The stem carries a clean-gas valve's plastic tip and lifts it 1.3 mm; 5,000 are made a year, and heights are above the seat, valve shut. A 6.86 mm tip, its shoulder at 1.5 mm and top at 3.5 mm, must be held without trapped gas; a bellows of 11.4 by 7.6 mm is welded on at 4.7 mm, and a fixed ring of 7.5 by 6.2 mm at 19.7 mm is the upper stop. Above are a 6.0 mm guide (22.7 to 29.7 mm), an E-clip at 30.5 mm under a spring of up to 153 N, a 6.1 mm bore (56.4 to 60.7 mm) sealed by a 4 × 1.2 O-ring, and a free-turning piston, 5 mm thick with a 5 mm bore and a 4.8 × 1.5 O-ring, its underside at 62.2 mm on a 0.5 mm washer, which pulls with 454 N through a 1 mm washer with a 4.06 mm bore and an M4 nut tightened to 0.7 N m.

One end is in gas and is welded, so I turn the stem from 316L bar. The shank is 5.92 mm, a running fit in the 6.0 mm guide.

At the foot, a 0.4 mm rim is crimped over the tip's shoulder, and two 1 mm holes vent the space behind the tip. The weld lip is only 0.3 mm thick, so that it melts together with the thin bellows. A 7.5 mm cuff centres the bellows, and a 7.2 mm core above it ends 1.3 mm below the fixed ring: that is the open stop.

At 0.7 N m the M4 nut clamps with 0.7 / (0.2 × 4) = 0.9 kN, or 240 MPa on the 3.7 mm² shoulder, which may settle. An undercut lets the washer lie flat. The 4.92 mm journal has a 15° lead-in for the O-ring.

A 2 mm hexagon socket holds the stem while the nut is tightened, to spare the bellows.

CAD program (FreeCAD, mm):

```python
"""Stem. The rim of the tip's pocket is turned straight, and crimped inward once the tip is in.

The stem is drawn from the floor of that pocket, 3.5 mm above the seat. Names that end in _Z are heights over the valve's base.
"""

import math
import FreeCAD as App
import Part
from FreeCAD import Vector

LEAD_L, LEAD_IN = 0.7, 0.4  # tapers that an O-ring or a nut passes
RING_LEAD, RING_LEAD_R = 15, 1  # lead-ins that a stretched O-ring slides up, ISO 3601-2: angle to the axis, rounded edge
STROKE = 1.3  # opens a ring of 12 mm2 at the seat, as much as the orifice
DRILL_POINT = 118
STEM_GROOVE_W = 1.6
PISTON_WASHER = (5, 10, 0.5)
M4_D = 4
CLIP_GROOVE_D = 4
CLIP_SLOT = 0.75
RECESS_Z = 34.4
SEAT_Z = 11.8
TIP_D = 6.8
TIP_L = 3.5
TIP_SHOULDER_AT = 1.5
STEM_Z = SEAT_Z + TIP_L
STEM_D, STEM_L, JOURNAL_D, STEM_SHOULDER_AT, STEM_SHOULDER_D = 5.92, 70, 4.92, 58, 5.5
JOURNAL_TIP_D = 4.6  # starts the lead-in under the hub O-ring's bore, and leaves a shoulder for the nut's washer
UNDERCUT_D, UNDERCUT_W = 3.7, 0.7  # at the foot of the threaded end, so that the washer lies flat on that shoulder
FOOT_D, FOOT_AT, LIP_AT, LIP_T = 10, -1.4, 1.2, 0.3  # the lip is thin, to melt with the bellows
CUFF_D, CUFF_L, CORE_D = 7.5, 1, 7.2  # the cuff centres the bellows, the core keeps it straight
RIM_D, RIM_AT, RIM_L, RIM_TURN = 7.6, TIP_SHOULDER_AT - TIP_L, 0.6, 45  # crimped over the tip's shoulder
VENT_D, VENT_AT, VENT_L = 1, -0.3, 2  # two holes that open the room behind the tip to the chamber
SPRING_CLIP_AT, STEM_GROOVE_AT, STEM_GROOVE_D = 27, 53.5, 4.05
STEM_GROOVES = [(STEM_GROOVE_D, STEM_GROOVE_AT, STEM_GROOVE_W), (CLIP_GROOVE_D, SPRING_CLIP_AT, CLIP_SLOT)]  # diameter, lower edge, width
SOCKET_AF, SOCKET_L, SOCKET_DRILL, SOCKET_DRILL_L, SOCKET_SINK = 2, 2.5, 2.05, 3.2, 2.5  # a key holds the stem, to spare the bellows
PISTON_H = 5
PISTON_PLAY = 0.2  # the nut clamps its washer on the stem's journal, and leaves the piston free to turn
PISTON_Z = STEM_Z + STEM_SHOULDER_AT + PISTON_WASHER[2] + PISTON_PLAY
JOURNAL_AT = PISTON_Z + PISTON_H - STEM_Z
RING_LIP_AT = -1.3
RING_BEAD_H = 0.7
CRUSH_GAP = 0.1  # between the fixed ring's flange and the valve's body
RING_Z = RECESS_Z + CRUSH_GAP - RING_BEAD_H
BELLOWS_OD = 11.4
BELLOWS_Z = STEM_Z + LIP_AT
BELLOWS_L = RING_Z + RING_LIP_AT - BELLOWS_Z
CORE_AT = LIP_AT + BELLOWS_L - CUFF_L - STROKE  # the core meets the ring's cuff: the open stop, at any air pressure


def half_section(*corners):
    """Half the section of a turned piece, from (diameter, height) pairs."""
    points = [Vector(d / 2, 0, z) for d, z in corners]
    return Part.Face(Part.makePolygon(points + points[:1]))


def turned(*corners):
    """A turned piece around the z axis, from (diameter, height) pairs."""
    return half_section(*corners).revolve(Vector(0, 0, 0), Vector(0, 0, 1), 360)


def groove(d, z, width):
    """The ring to cut for a groove of root diameter d, from z upward."""
    return turned((d, z), (3 * d, z), (3 * d, z + width), (d, z + width))


def rise(d, angle):
    """Height of a cone that widens by d, at this angle to the face."""
    return d / 2 * math.tan(math.radians(angle))


def lead_edge(tip_d, d, z):
    """Diameter and height at which an O-ring's lead-in, widening downward from tip_d at z, reaches d."""
    return d, z - rise(d - tip_d, 90 - RING_LEAD)


def drilled(d, depth):
    """A blind hole with the drill's point, along -z."""
    return turned((0, 1), (d, 1), (d, -depth), (0, -depth - rise(d, 90 - DRILL_POINT / 2)))


def rim_corner(x, z):
    """Diameter and height of a point of the rim, bent inward around the pocket's edge."""
    a = math.radians(RIM_TURN)
    return (TIP_D + 2 * (x * math.cos(a) + z * math.sin(a)),
            RIM_AT - x * math.sin(a) + z * math.cos(a))


rim_t, lead = (RIM_D - TIP_D) / 2, lead_edge(JOURNAL_TIP_D, JOURNAL_D, JOURNAL_AT)
stem = turned((0, 0), (TIP_D, 0), (TIP_D, RIM_AT),
              rim_corner(0, -RIM_L), rim_corner(rim_t, -RIM_L),
              rim_corner(rim_t, 0), (RIM_D, RIM_AT),  # the outside of the bend
              (RIM_D, FOOT_AT), (FOOT_D, FOOT_AT),
              (FOOT_D, LIP_AT - LIP_T), (BELLOWS_OD, LIP_AT - LIP_T), (BELLOWS_OD, LIP_AT), (CUFF_D, LIP_AT),
              (CUFF_D, LIP_AT + CUFF_L), (CORE_D, LIP_AT + CUFF_L), (CORE_D, CORE_AT), (STEM_D, CORE_AT),
              (STEM_D, STEM_SHOULDER_AT - LEAD_L), (STEM_SHOULDER_D, STEM_SHOULDER_AT), (JOURNAL_D, STEM_SHOULDER_AT),
              lead, (JOURNAL_TIP_D, JOURNAL_AT), (UNDERCUT_D, JOURNAL_AT),
              (UNDERCUT_D, JOURNAL_AT + UNDERCUT_W), (M4_D, JOURNAL_AT + UNDERCUT_W),
              (M4_D, STEM_L - LEAD_IN), (M4_D - 2 * LEAD_IN, STEM_L),
              (SOCKET_SINK, STEM_L), (0, STEM_L - rise(SOCKET_SINK, 60)))
stem = stem.makeFillet(RING_LEAD_R, [e for e in stem.Edges if isinstance(e.Curve, Part.Circle)
                                     and abs(e.Curve.Center.z - lead[1]) < 0.001])
for sizes in STEM_GROOVES:
    stem = stem.cut(groove(*sizes))

stem = stem.cut(drilled(SOCKET_DRILL, SOCKET_DRILL_L).translated(Vector(0, 0, STEM_L)))
socket_r = SOCKET_AF / 2 / math.cos(math.radians(30))
corners = [Vector(socket_r * math.cos(math.radians(60 * i)), socket_r * math.sin(math.radians(60 * i)), STEM_L)
           for i in range(6)]
socket = Part.Face(Part.makePolygon(corners + corners[:1])).extrude(Vector(0, 0, -SOCKET_L))
stem = stem.cut(socket)

for side in (-1, 1):
    vent = drilled(VENT_D, VENT_L).rotated(Vector(0, 0, 0), Vector(0, 1, 0), side * 90)
    stem = stem.cut(vent.translated(Vector(side * FOOT_D / 2, 0, VENT_AT)))

result = stem
Part.show(result)
```
